Design the still half of a scissor-type welding gun. Positions are forward and up from the hinge axis, in mm.

- At (371, −160) a 30 mm round electrode holder enters 55 deep; a 6 mm dowel 46 in keeps it upright. Its cap stands at 458.
- At (−224, −201) a 16 mm pin holds an actuator eye, 21.5 wide.
- Hinge plates lie on both sides, 50 apart, up to 45 forward. Each has M10 screws at −16 and 20, and 12 mm dowels at 2, all at heights −65 and −113.
- A 40 × 48 current contact with four M8 sits on the right at (−125, −179).
- M5 hose clips sit on the left at (95, −185) and (295, −177).

The moving arm's boss has a 36 mm radius. Ahead of 60, stay below −115. The cap takes 4 kN, at most 5.6, and 3.5 kA flows through. A robot wrist carries it all: 1,000 a year.

It must be stiff, light and a good conductor, so I mill it from 6061-T6 plate. At 50 mm thick it fills the space between the hinge plates.

The front beam is deepest where those plates end: 98 mm. There 4 kN × 413 mm bends it with 21 MPa, and 5.6 kN with 29. It tapers to 67 mm at the holder, and its upper edge at −131 leaves the sheets their room. A post rises between the plates to −45, clear of the moving boss.

At the rear a 22 mm slot makes a fork for the actuator's eye. At the front a 2.5 mm saw slit and two M6 screws close the socket on the holder, for grip and for current. Contact faces are silvered over nickel.

Each hinge plate is set by two dowels gripped in this arm, so the cap returns to its place after repair. A 6 mm groove runs along the right side to an 11 mm hole. Nothing lies in it, as the 8 mm hoses run in the clips on the left, so both can be left out.

The part in FreeCAD (millimetres):

```python
"""Fixed arm. X looks forward, Y left and Z up; the hinge axis lies at x = 745, z = -5."""

import math
import FreeCAD as App
import Part
from FreeCAD import Vector


def grid(us, vs):
    return [(u, v) for u in us for v in vs]


def shifted(points, by):
    return [(p[0] + by[0], p[1] + by[1]) for p in points]


LEAD_IN = 0.8
DOWEL_TIGHT = -0.03
PITCH = {3: 0.5, 4: 0.7, 5: 0.8, 6: 1, 8: 1.25, 10: 1.5, 12: 1.75, 16: 2, 24: 3}
CLEAR = {3: 3.4, 4: 4.5, 5: 5.5, 6: 6.6, 8: 9, 10: 11, 12: 13.5, 16: 17.5}
EYE_SHAFT = 16
FIXED_HALF = 25
CASE_EYE = (521, -206)
GUN_DOWEL = (12, 28)
HINGE_SCREWS, HINGE_DOWELS = (grid(xs, (-70, -118)) for xs in ((729, 765), (747,)))
LOWER_HOLDER, HOLDER_D, HOLDER_DEPTH = (1116, -165), 30, 55  # 4 kN at the caps bends them with 130 MPa
LOWER_PINCH = shifted(grid((-14, -38), (-24,)), LOWER_HOLDER)
CLOCK_PIN, SMALL_DOWEL = 46, (6, 16)  # a dowel this far inside each clamp keeps the caps in line; its M4 thread draws it out
PINCH_SEAT, SLIT, SLITTING_SAW = -12, 2.5, 100
LOWER_CLIPS = [(840, -190), (1040, -182)]
PAD_HOLES = grid((-10, 10), (-12, 12))
BAR_FOOT = shifted(PAD_HOLES, (620, -184))
SHIELD_X = 790


def outline(corners):
    """A face inside corners (point, radius)."""
    arcs = []
    for k, (point, radius) in enumerate(corners):
        before = (point - corners[k - 1][0]).normalize()
        after = (corners[(k + 1) % len(corners)][0] - point).normalize()
        inward = (after - before).normalize()
        half_turn = before.getAngle(after) / 2
        reach = radius * math.tan(half_turn)
        arcs.append((point - before * reach,
                     point + inward * (radius / math.cos(half_turn) - radius),
                     point + after * reach))
    edges = []
    for arc, following in zip(arcs, arcs[1:] + arcs[:1]):
        edges.append(Part.Arc(*arc).toShape())
        edges.append(Part.LineSegment(arc[2], following[0]).toShape())
    return Part.Face(Part.Wire(edges))


def cylinders(side, height, points, d, depth):
    """Round tools that go into the face on that side, at points (x, z)."""
    into = Vector(0, 1 if side == "-Y" else -1, 0)
    return [Part.makeCylinder(d / 2, depth, Vector(x, height, z), into) for x, z in points]


def drilled(side, height, points, d, depth):
    """Plain holes with a drill point."""
    into = Vector(0, 1 if side == "-Y" else -1, 0)
    tools = []
    for (x, z), hole in zip(points, cylinders(side, height, points, d, depth)):
        tip = Part.makeCone(d / 2, 0, 0.3 * d, Vector(x, height, z) + into * depth, into)
        tools.append(hole.fuse(tip))
    return tools


def tapped(side, height, points, size, depth):
    """Threads of that depth; the tap drill goes three pitches further."""
    pitch = PITCH[size]
    drill = round(size - pitch + 0.01, 1)
    return drilled(side, height, points, drill, depth + 3 * pitch) + cylinders(side, height, points, size, depth)


def channel(height, path, width, depth):
    """A groove along a path of corners (x, z), from y = height toward +Y."""
    slots = []
    for p, q in zip(path, path[1:]):
        a, b = Vector(p[0], height, p[1]), Vector(q[0], height, q[1])
        along = (b - a).normalize() * (width / 2)
        across = along.cross(Vector(0, 1, 0))
        wire = Part.Wire([
            Part.LineSegment(a + across, b + across).toShape(),
            Part.Arc(b + across, b + along, b - across).toShape(),
            Part.LineSegment(b - across, a - across).toShape(),
            Part.Arc(a - across, a - along, a + across).toShape(),
        ])
        slots.append(Part.Face(wire).extrude(Vector(0, depth, 0)))
    tool = slots[0]
    for slot in slots[1:]:
        tool = tool.fuse(slot)
    return tool.removeSplitter()


side = [(499, -236, 20), (774, -236, 100), (LOWER_HOLDER[0], -203, 5), (LOWER_HOLDER[0], -136, 3), (SHIELD_X - 2, -136, 12), (SHIELD_X - 2, -50, 6), (706, -50, 6),
        (706, -138, 12), (619, -140, 20), (575, -184, 20), (499, -184, 20)]
arm = outline([(Vector(x, -FIXED_HALF, z), r) for x, z, r in side]).extrude(Vector(0, 2 * FIXED_HALF, 0))

# a groove that ends in a cross hole, and an eye
groove = [(727, -238), (727, -188), (756, -162), (1007, -162)]
tools = [channel(-FIXED_HALF, groove, 6, 5)]
tools += drilled("-Y", -FIXED_HALF, groove[-1:], 11, 2 * FIXED_HALF)
tools += drilled("-Y", -FIXED_HALF, [CASE_EYE], EYE_SHAFT, 2 * FIXED_HALF)

# the slit socket of the holder with its pinch screws
socket = Part.makeCylinder(HOLDER_D / 2, HOLDER_DEPTH - LEAD_IN, Vector(0, 0, -HOLDER_DEPTH))
socket = socket.fuse(Part.makeCone(HOLDER_D / 2, HOLDER_D / 2 + LEAD_IN, LEAD_IN, Vector(0, 0, -LEAD_IN)))
socket.Placement = App.Placement(Vector(LOWER_HOLDER[0], 0, LOWER_HOLDER[1]), App.Rotation(Vector(0, 1, 0), 90))
tools.append(socket)
tools += drilled("+Y", FIXED_HALF, shifted([LOWER_HOLDER], (-CLOCK_PIN, 0)), SMALL_DOWEL[0] + DOWEL_TIGHT, FIXED_HALF - 10)
tools += cylinders("-Y", -FIXED_HALF, LOWER_PINCH, 11, FIXED_HALF + PINCH_SEAT)
tools += drilled("-Y", PINCH_SEAT, LOWER_PINCH, CLEAR[6], -PINCH_SEAT)
tools += tapped("+Y", FIXED_HALF, LOWER_PINCH, 6, FIXED_HALF + 3)

# threads for the hose clips
tools += tapped("+Y", FIXED_HALF, LOWER_CLIPS, 5, 12)

arbor = LOWER_HOLDER[1] - ((SLITTING_SAW + HOLDER_D) / 2 - 1.5)
tools.append(channel(-SLIT / 2, [(LOWER_HOLDER[0] + SLITTING_SAW / 2, arbor), (LOWER_HOLDER[0] - HOLDER_DEPTH + 2, arbor)], SLITTING_SAW, SLIT))

tools += tapped("-Y", -FIXED_HALF, HINGE_SCREWS, 10, 2 * FIXED_HALF + 3)
tools += drilled("-Y", -FIXED_HALF, HINGE_DOWELS, GUN_DOWEL[0] + DOWEL_TIGHT, 2 * FIXED_HALF)
tools += tapped("-Y", -FIXED_HALF, BAR_FOOT, 8, 26)

fork = [(470, -11), (552, -11), (552, 11), (470, 11)]
tools.append(outline([(Vector(x, y, -183), 10.5) for x, y in fork]).extrude(Vector(0, 0, -53)))

for tool in tools:
    arm = arm.cut(tool)

result = arm.removeSplitter()
Part.show(result)
```
